An armature stack, 70 mm long, is built from these sheets and pressed on an 18 mm knurled shaft. It turns at 3,000 rpm inside four magnets with an 81.4 mm bore, each giving about 1.19 mWb. Twenty coils of nine turns are wound in place from 1.5 mm wire, so each slot holds 18 wires, with a 0.25 mm liner and a 0.8 mm wedge. End insulators locate on the stack by two pegs up to 2.9 mm thick, 17 mm either side of the axis. The stack must hold together before it reaches the shaft. With 140 sheets in each motor, that makes 700,000 a year.

Flux in the turning iron alternates at 100 Hz, so the core is made of thin insulated sheets: 0.5 mm M400-50A. At 700,000 a year a progressive die is the obvious tool.

- The sheet is 80 mm across, which leaves an air gap of 0.7 mm.
- The 20 teeth have parallel sides 4.2 mm apart, so the flux density stays even along them, at about 1.2 T under a magnet.
- Each slot gives the wires about 69 mm² inside its liner. 18 wires hold 32 mm² of copper, just under half, which winding in place can reach. The mouth is 2.5 mm wide, so the wire passes.
- The slot's bottom is round, so the liner folds without a sharp crease.
- Four half-sheared dimples, 0.25 mm high, lock each sheet into the next. They and the two 3 mm peg holes lie 17 mm from the axis, in the broad ring below the slots.

The part in FreeCAD (millimetres):

```python
"""Lamination."""

import math
import FreeCAD as App
import Part
from FreeCAD import Vector

ROTOR_D = 80
ROTOR_BORE = 18
SHEET_T = 0.5
SHEET_BORE = ROTOR_BORE - 0.02
DIMPLE_D = 3
DIMPLE_H = 0.25
DIMPLE_R = 17
SLOTS, TOOTH_W, SLOT_ROOT, SLOT_TOP_R, SLOT_MOUTH = 20, 4.2, 1.6, 38, 2.5  # SLOT_ROOT: the radius of a slot's round bottom


def polar(radius, angle):
    return radius * math.cos(math.radians(angle)), radius * math.sin(math.radians(angle))


DIAGONALS = (45, 135, 225, 315)
DIMPLES = [polar(DIMPLE_R, a) for a in DIAGONALS]
PEG_HOLES = [(DIMPLE_R, 0), (-DIMPLE_R, 0)]


def sketch(points):
    """A closed outline; a third number rounds that corner."""
    places = [Vector(p[0], p[1], 0) for p in points]
    corners = []
    for i, p in enumerate(points):
        corner = places[i]
        if len(p) == 2:
            corners.append([corner])
            continue
        radius = p[2]
        back = (places[i - 1] - corner).normalize()
        ahead = (places[(i + 1) % len(places)] - corner).normalize()
        half = back.getAngle(ahead) / 2
        reach = radius / math.tan(half)
        middle = corner + (back + ahead).normalize() * (radius / math.sin(half) - radius)
        corners.append([corner + back * reach, middle, corner + ahead * reach])

    edges = []
    for i, corner in enumerate(corners):
        if len(corner) == 3:
            edges.append(Part.Arc(*corner).toShape())
        edges.append(Part.LineSegment(corner[-1], corners[(i + 1) % len(corners)][0]).toShape())
    return Part.Face(Part.Wire(edges))


def slot_half(r):
    """Half the width of a slot between two parallel-sided teeth, at this distance from the axis."""
    pitch = math.radians(180 / SLOTS)
    return r * math.tan(pitch) - TOOTH_W / 2 / math.cos(pitch)


def slot_apex():
    """Where the sides of a slot would meet."""
    return TOOTH_W / 2 / math.sin(math.pi / SLOTS)


SLOT_SIDE = [(SLOT_TOP_R, slot_half(SLOT_TOP_R), 0.5), (SLOT_TOP_R, SLOT_MOUTH / 2), (ROTOR_D / 2 + 0.4, SLOT_MOUTH / 2)]
SLOT_OUTLINE = [(slot_apex(), 0, SLOT_ROOT), *SLOT_SIDE, *[(p[0], -p[1], *p[2:]) for p in reversed(SLOT_SIDE)]]

lamination = Part.makeCylinder(ROTOR_D / 2, SHEET_T)
slot = sketch(SLOT_OUTLINE).extrude(Vector(0, 0, SHEET_T))
cutters = [Part.makeCylinder(SHEET_BORE / 2, SHEET_T)]
cutters += [slot.rotated(Vector(0, 0, 0), Vector(0, 0, 1), i * 360 / SLOTS) for i in range(SLOTS)]
cutters += [Part.makeCylinder(DIMPLE_D / 2, SHEET_T, Vector(x, y, 0)) for x, y in PEG_HOLES]
lamination = lamination.cut(cutters)

# half-sheared: each sits in the pit of the next sheet
lamination = lamination.fuse([Part.makeCylinder(DIMPLE_D / 2, DIMPLE_H, Vector(x, y, SHEET_T)) for x, y in DIMPLES])
lamination = lamination.cut([Part.makeCylinder(DIMPLE_D / 2, DIMPLE_H, Vector(x, y, 0)) for x, y in DIMPLES])

result = lamination.removeSplitter()
Part.show(result)
```
